- Holds a ball screw's thrust bearings at the motor end of a slide.
- Datum: motor-side face x 0, centre line, base underside z 0; axis z 34.
- Base: pads at z 16, y 43 to 65; floor z 9 between. M6 threads x 8 and 33, y ±55; 5 mm dowels x 20.5, y ±48.5. Rails start at x 43.
- Motor plate: M4 at y ±23.5, z 18 and 50; dowels y ±44, z 24.
- On the axis: coupling 30 across, x 5 to 40; locknut 22 across, to x 53; seal 24 x 3; two bearings 28 x 8, x 60 to 76; cap with 2.1 spigot, six M3 on 34.
- Keys: from side -y at x 10.5, z 44.5; from above at x 34.5, y 10.5, and x 47.
- Bumpers 18 x 17 at y ±35.5, z 53, tips at x 47.
- Carriage tunnel: 52 wide, roof z 55. Cover: z 64.3.
- Thrust 3.6 kN; bumpers 6.6 kN. 600 yearly.

The bearings must lie deep under the carriage, yet the bumpers need a broad wall. So the seat is a 42 mm long bridge on two feet, with a nose 44 wide and 40 high running on to x 77.5. The nose enters the carriage's tunnel with 1 mm above it.

Milled from a block of 6061-T6, it has the bearing and seal bores cut in one set-up, so they share an axis. The bearing bore is 17.5 mm deep for 16 mm of bearings; the cap's 2.1 mm spigot therefore clamps the rings and leaves a 0.6 mm gap. From the other end, rooms of 40 and 34 mm clear the coupling and locknut.

Above z 41 the bridge is cut back 12 mm, so that 17 mm bumpers stand only 5 mm proud. One base dowel fits a round hole and places the seat; the other fits a cross slot and only squares it. Holes of 5 and 6 mm admit the keys, and a 14 mm window shows the locknut.

The part in CadQuery (millimetres):

```python
"""Fixed seat."""

import math
import cadquery as cq

LEAD_IN = 0.5  # chamfer at bores, spigots and shaft ends
PIN_LEAD_IN = 0.3
CORE = {3: 2.5, 4: 3.3, 5: 4.2, 6: 5.0, 8: 6.8}
REAM_STOCK, REAM_ROOM = 0.2, 0.5  # the drill before a reamer is so much smaller, and goes so much deeper
PRESS, SLIP = 0.03, 0.03  # a dowel's hole under and over its size
PIN_D = 5
PIN_SET = 6
PIN_SLOT_L = 6.5  # a dowel's slot lies across the module: it takes thrust and leaves the side free
HEIGHT = 70
PLATE_T = 15
BASE_L = 550
STROKE, OVERTRAVEL = 300, 10  # rated, and the reserve at each end before the bumpers, for limit switches and homing
AXIS_Z = 34  # the screw, above the underside
RAIL_W = 20
RAIL_H = 15.5
RAIL_Y = 55
SEAT_Z = 16
SHOULDER_Y = RAIL_Y + RAIL_W / 2
PIN_PRESSED = (PIN_D - PRESS, PIN_SET)
PLATE_SCREW = (23.5, 16)
PLATE_PIN = (44, 24)
PIN_SLIPPED = (PIN_D + SLIP, PIN_SET + 1)
CARRIAGE_L = 155
JOURNAL_D = 12
FIXED_BEARING = (JOURNAL_D, 28, 8)
SEAL_D = 24
SEAL_SEAT = 3.5
SEAL_BACK_D = 18
SPACER_L = 7
LOCKNUT_HEX_L = 8
LOCKNUT_L = 10
SET_AT = LOCKNUT_HEX_L / 2
CAP_SPIGOT = 2.1
CAP_GAP = 0.6
CAP_PCD = 34
CAP_TAP = (3, 8.5, 10, 3.4)
CAP_ANGLES = range(0, 360, 60)
COUPLING_L = 35
HUB_L = 11
MOTOR_SHAFT_L = 30
SHAFT_SHORT = 1
CLAMP_Y = 10.5
COUPLING_X = MOTOR_SHAFT_L + SHAFT_SHORT - HUB_L
THREAD_X = COUPLING_X + COUPLING_L + 2
LOCKNUT_X = THREAD_X + 1
SET_X = LOCKNUT_X + SET_AT
BEARING_X = LOCKNUT_X + LOCKNUT_L + SPACER_L
CAP_X = BEARING_X + 2 * FIXED_BEARING[2]
FIXED_L, SUPPORT_L = 42, 23
SUPPORT_X = PLATE_T + BASE_L - SUPPORT_L
FOOT_Y, FOOT_Z = SHOULDER_Y - 0.5, SEAT_Z + RAIL_H
TOWER_Y, TOWER_Z, TOWER_R, BELLY_Y, BELLY_Z, BELLY_RUN = 45, 62, 8.5, 28, 10, 12
FIXED_SCREWS_X = (8, 33)
FIXED_PIN_X = 20.5
FOOT_PIN_Y = 48.5
FOOT_HOLE = (6.6, RAIL_H, 11, 8.5)
NOSE_W, NOSE_H, NOSE_R = 44, 40, 4
NOSE_TOP = AXIS_Z + NOSE_H / 2
NOSE_END = CAP_X + CAP_SPIGOT - CAP_GAP - PLATE_T
ROOM_D, ROOM_L, NUT_ROOM_D = 40, 27, 34  # rooms for the coupling and the locknut
NUT_ROOM_L = LOCKNUT_X + LOCKNUT_L + 1.5 - PLATE_T
SIDE_KEY = (COUPLING_X + HUB_L / 2 - PLATE_T, AXIS_Z + CLAMP_Y)  # a long hex key reaches the motor's clamp through the near slot, cover on
TOP_KEY = (COUPLING_X + COUPLING_L - HUB_L / 2 - PLATE_T, CLAMP_Y)  # over the screw's clamp
SIDE_KEY_D, TOP_KEY_D, WINDOW_D = 5, 6, 14  # the window shows the locknut and its set screw
PLATE_TAP = (4, 11, 13, 4.6)
BUMPER_L = 17
BUMPER_AT = (35.5, 53)
BUMPER_TAP = (4, 12.5, 14.5, 4.6)
BUMPER_PROUD = (SUPPORT_X - PLATE_T - FIXED_L - CARRIAGE_L - STROKE) / 2 - OVERTRAVEL  # in front of the seats' feet
SHELF_Z, SHELF_L = 41, BUMPER_L - BUMPER_PROUD  # the towers are cut back for the bumpers and the carriage's end


def pair(y, z):
    """Two places on an end face, left and right."""
    return [(y, z), (-y, z)]


def rows(xs, y):
    """Places on a level face, in a near and a far row."""
    return [(x, y) for x in xs] + [(x, -y) for x in reversed(xs)]


def mirrored(half):
    return half + [(-y, *rest) for y, *rest in reversed(half)]


def about_axis(y, z):
    return [(y, AXIS_Z + z), (-y, AXIS_Z + z), (-y, AXIS_Z - z), (y, AXIS_Z - z)]


def on_circle(pcd, angles, z=AXIS_Z):
    return [(pcd / 2 * math.cos(math.radians(a)), z + pcd / 2 * math.sin(math.radians(a))) for a in angles]


CAP_SCREWS = on_circle(CAP_PCD, CAP_ANGLES)
SEAT_EDGE = mirrored([(BELLY_Y, BELLY_Z, 3), (BELLY_Y + BELLY_RUN, SEAT_Z, 10), (FOOT_Y, SEAT_Z, 0.8), (FOOT_Y, FOOT_Z, 1), (TOWER_Y, FOOT_Z, TOWER_R), (TOWER_Y, TOWER_Z, 3)])
NOSE_EDGE = [(y, z, NOSE_R) for y, z in about_axis(NOSE_W / 2, NOSE_H / 2)]
SHELF_EDGE = mirrored([(FOOT_Y, SHELF_Z, 0), (NOSE_W / 2, SHELF_Z, TOWER_R), (NOSE_W / 2, NOSE_TOP, NOSE_R)])  # open: from one side over the nose to the other


def front(x):
    """An end face that looks toward the motor."""
    return cq.Plane(origin=(x, 0, 0), xDir=(0, -1, 0), normal=(-1, 0, 0))


def back(x):
    return cq.Plane(origin=(x, 0, 0), xDir=(0, 1, 0), normal=(1, 0, 0))


def top(z):
    return cq.Plane(origin=(0, 0, z), xDir=(1, 0, 0), normal=(0, 0, 1))


def under(z):
    return cq.Plane(origin=(0, 0, z), xDir=(1, 0, 0), normal=(0, 0, -1))


def side(y):
    return cq.Plane(origin=(0, -y, 0), xDir=(1, 0, 0), normal=(0, -1, 0))


def outline(corners):
    """A sketch from corners (x, y, radius)."""
    points = [c[:2] for c in corners]
    sketch = cq.Sketch().polygon(points + points[:1])
    for radius in sorted({c[2] for c in corners} - {0}):
        spots = [cq.Vector(*c[:2]) for c in corners if c[2] == radius]
        sketch = (
            sketch.reset()
            .vertices()
            .filter(lambda v: any((v.Center() - s).Length < 1e-4 for s in spots))
            .fillet(radius)
        )
    return sketch.reset()


def turned(profile):
    """A solid of revolution about z from points (radius, z)."""
    return cq.Workplane("XZ").polyline(profile).close().revolve(360, (0, 0, 0), (0, 1, 0)).val()


def mouth(d, lead_in):
    return [(0, 0), (d / 2 + lead_in, 0), (d / 2, -lead_in)]


def drill_point(d, depth):
    return [(d / 2, -depth), (0, -depth - d / 2 / math.tan(math.radians(59)))]


def tapped(d, depth, drilled, mouth_d):
    """The profile of a tapped hole: thread, its depth, depth of the core hole, diameter of the lead-in."""
    core = CORE[d]
    return mouth(d, (mouth_d - d) / 2) + [(d / 2, -depth), (core / 2, -depth)] + drill_point(core, drilled)


def reamed(d, depth):
    """The profile of a reamed hole, from its face at z = 0 downward."""
    core = round(d - REAM_STOCK, 1)
    return mouth(d, PIN_LEAD_IN) + [(d / 2, -depth), (core / 2, -depth)] + drill_point(core, depth + REAM_ROOM)


def clear(d, depth, head=0, sunk=0):
    """The profile of a through hole, with the counterbore's diameter and depth."""
    r = d / 2
    rim = [(head / 2, 0), (head / 2, -sunk), (r, -sunk)] if head else [(r, 0)]
    return [(0, 0), *rim, (r, -depth), (0, -depth)]


def from_above(hole, rise):
    """A counterbored hole that is sunk from so much higher up."""
    d, depth, head, sunk = hole
    return clear(d, depth + rise, head, sunk + rise)


def bore(*steps):
    """The profile of a stepped bore from (diameter, depth), with a lead-in at each step."""
    profile, z = [(0, 0)], 0
    for d, depth in steps:
        profile += [(d / 2 + LEAD_IN, -z), (d / 2, -z - LEAD_IN), (d / 2, -depth)]
        z = depth
    return profile + [(0, -z)]


def holes(face, places, profile):
    """The cutters for a pattern of holes."""
    cutter = turned(profile)
    return cq.Workplane(face).pushPoints(places).eachpoint(lambda loc: cutter.moved(loc), useLocalCoordinates=True)


def pin_slots(places):
    d, depth = PIN_SLIPPED
    return cq.Workplane(top(SEAT_Z)).pushPoints(places).slot2D(PIN_SLOT_L, d, 90).extrude(depth)


def above_shelf():
    return outline([*SHELF_EDGE[::-1], (FOOT_Y, HEIGHT, 0), (-FOOT_Y, HEIGHT, 0)])


bearings = NOSE_END + PLATE_T - BEARING_X
nose = cq.Workplane(back(FIXED_L)).placeSketch(outline(NOSE_EDGE)).extrude(NOSE_END - FIXED_L)
shelf = cq.Workplane(back(FIXED_L)).placeSketch(above_shelf()).extrude(-SHELF_L)
seat = (
    cq.Workplane(back(0))
    .placeSketch(outline(SEAT_EDGE))
    .extrude(FIXED_L)
    .union(nose)
    .cut(shelf)
    .cut(holes(front(0), [(0, AXIS_Z)], bore((ROOM_D, ROOM_L), (NUT_ROOM_D, NUT_ROOM_L))))
    .cut(holes(back(NOSE_END), [(0, AXIS_Z)], bore((FIXED_BEARING[1], bearings), (SEAL_D, bearings + SEAL_SEAT))))
    .cut(holes(back(NOSE_END), [(0, AXIS_Z)], clear(SEAL_BACK_D, NOSE_END)))
    .cut(holes(back(NOSE_END), CAP_SCREWS, tapped(*CAP_TAP)))
    .cut(holes(back(FIXED_L - SHELF_L), pair(*BUMPER_AT), tapped(*BUMPER_TAP)))
    .cut(holes(front(0), about_axis(*PLATE_SCREW), tapped(*PLATE_TAP)))
    .cut(holes(front(0), pair(*PLATE_PIN), reamed(*PIN_PRESSED)))
    .cut(holes(top(SHELF_Z), rows(FIXED_SCREWS_X, RAIL_Y), from_above(FOOT_HOLE, SHELF_Z - FOOT_Z)))
    .cut(holes(under(SEAT_Z), rows([FIXED_PIN_X], FOOT_PIN_Y), reamed(*PIN_SLIPPED)))
    .cut(pin_slots([(FIXED_PIN_X, -FOOT_PIN_Y)]))  # the far dowel places a seat, the near one only squares it
    .cut(holes(side(TOWER_Y), [SIDE_KEY], clear(SIDE_KEY_D, TOWER_Y)))
    .cut(holes(top(NOSE_TOP), [TOP_KEY], clear(TOP_KEY_D, NOSE_H / 2)))
    .cut(holes(top(NOSE_TOP), [(SET_X - PLATE_T, 0)], clear(WINDOW_D, NOSE_H / 2)))
)

result = seat
```
